The headphones of this toy are also what children lift it by. Your part joins them to the head, one at each ear, 200,000 a year.

Datum is your part's outer face, on the ear's axis; z points away from the head, y up.
- Head: two halves that close round your part. They form a shallow cone 32.9 mm across, its rim at z -3.35 and 0.5 mm deeper in the middle, and a hexagonal hole 9.7 mm across flats. The wall's inner face is at z -5.5, with free room to z -9.
- Headband: its end lies on your face, with 3 mm pegs at y 6 and 10.6, 3.1 mm long. A wing lies on top. Both have a 2.3 mm hole on the axis, and a screw's head would seat at z 4.5.
- Ear cup: 31.2 mm across, with 4 mm pegs at x ±6.2, y -6.2, 3.1 mm long.

Lifting test: 90 N on the band, 45 N per ear, 10 s. It must not turn.

The head closes round it, so no fastener is needed on that side. A hexagonal neck, 11 mm over its corners, fills the hole and stops it turning. Behind the wall a 16 mm flange holds it in. The neck has about 77 mm², so 45 N is under 1 MPa.

On the outside it is a disc 32.6 mm across and 3.3 mm thick, with its back coned to match the head's seat. Band and wing are clamped by one 2 mm tapping screw in a 1.5 mm pilot hole on the axis, with 5.5 mm of grip, its point included. The pegs carry the lift: 45 N on two of 3 mm is 3.2 MPa.

A full disc would be heavy and sink, so the face is recessed 1.5 mm between rim and centre. Pads stay at full height round the peg holes, which have funnel mouths for quick assembly.

It is black ABS, moulded along its axis, with two slides to form the groove round the neck.

The model, in build123d:

```python
"""Ear ring."""

import math
from build123d import *

WALL = 1.5
RIB = 1.2
DRAFT, CORE_DRAFT, LEAD_IN = 1, 0.6, 30
PLAY = 0.1
PILOT = 1.6
RING_R, RING_T, RING_NECK, RING_GROOVE = 16.3, 3.3, 5.5, 5.5
RING_CONE = 0.5
EAR_PEGS = (6, 10.6)
EAR_PEG_D = 3
CUP_PEGS, CUP_PEG_D = ((6.2, -6.2), (-6.2, -6.2)), 4


def lofted(faces, ruled=False):
    return Solid.make_loft([face.outer_wire() for face in faces], ruled)


def outline(points, grow=0, z=0):
    """A face from corners (x, y) or (x, y, radius), listed anticlockwise, and grown all round."""
    corners = [Vector(p[0], p[1], z) for p in points]
    moved = []
    for before, corner, after in zip(corners[-1:] + corners, corners, corners[1:] + corners[:1]):
        a, b = ((q - p).normalized().cross(Vector(0, 0, 1)) for p, q in ((before, corner), (corner, after)))
        moved.append(corner + (a + b) * (grow / (1 + a.dot(b))))
    face = Face(Wire.make_polygon(moved))
    for point, corner in zip(points, moved):
        if len(point) > 2:
            face = face.fillet_2d(point[2] + grow, [face.vertices().sort_by_distance(corner)[0]])
    return face


def rectangle(x0, x1, y0, y1, *radius):
    (x0, x1), (y0, y1) = sorted((x0, x1)), sorted((y0, y1))
    return [(x, y, *radius) for x, y in ((x0, y0), (x1, y0), (x1, y1), (x0, y1))]


def taper(length, draft=DRAFT):
    return abs(length) * math.tan(math.radians(draft))


def block(points, root, tip, draft=DRAFT, grow=0):
    """A rib, pad or pocket along z: the outline holds at its tip, and the draft widens it toward its root."""
    return lofted([outline(points, grow + taper(tip - root, draft), root), outline(points, grow, tip)], ruled=True)


def pin(at, d, root, tip, draft=CORE_DRAFT):
    """A boss, peg or cored hole along z: d holds at its tip, and the draft widens it toward its root."""
    plane = Plane((*at, root), x_dir=(0.8, 0.6, 0), z_dir=(0, 0, tip - root))
    if not draft:
        return Solid.make_cylinder(d / 2, abs(tip - root), plane)
    return Solid.make_cone(d / 2 + taper(tip - root, draft), d / 2, abs(tip - root), plane)


def lead_in(at, d, face, way):
    """A funnel, d across at a face, that guides a peg into its hole."""
    deep = 0.65 * d
    return pin(at, d - 2 * taper(deep, LEAD_IN), face - way * PLAY, face + way * deep, LEAD_IN)


flange = -RING_GROOVE - PLAY
with BuildPart() as ring:
    with BuildSketch(Plane.XZ):
        add(outline([(0, -RING_T - RING_CONE), (RING_R, -RING_T), (RING_R - 0.1, 0, 0.6), (RING_R - 2.4, 0), (RING_R - 2.6, -WALL), (4.6, -WALL), (4.4, 0), (0, 0)]))
        add(outline([(0, flange - WALL), (7.9, flange - WALL, 0.4), (8, flange - 0.2), (0, flange + 0.15)]))
    revolve(axis=Axis.Z)
    with BuildSketch(Plane.XY.offset(flange - 0.5)):
        RegularPolygon(RING_NECK, 6, rotation=30)
    extrude(amount=RING_GROOVE - RING_T + 1)
    add([block(rectangle(-3.3, 3.3, 0, RING_R - 1.6), -RING_T + 0.5, 0), *(pin(at, CUP_PEG_D + 2 * RIB, -RING_T + 0.5, 0) for at in CUP_PEGS)])
    add(pin((0, 0), PILOT - 0.1, 0, flange - WALL), mode=Mode.SUBTRACT)
    for at, d in (*(((0, y), EAR_PEG_D) for y in EAR_PEGS), *((at, CUP_PEG_D) for at in CUP_PEGS)):
        add([pin(at, d + PLAY / 2, 0, -RING_T - 0.55), lead_in(at, d + 0.5, 0, -1)], mode=Mode.SUBTRACT)

result = ring.part
```
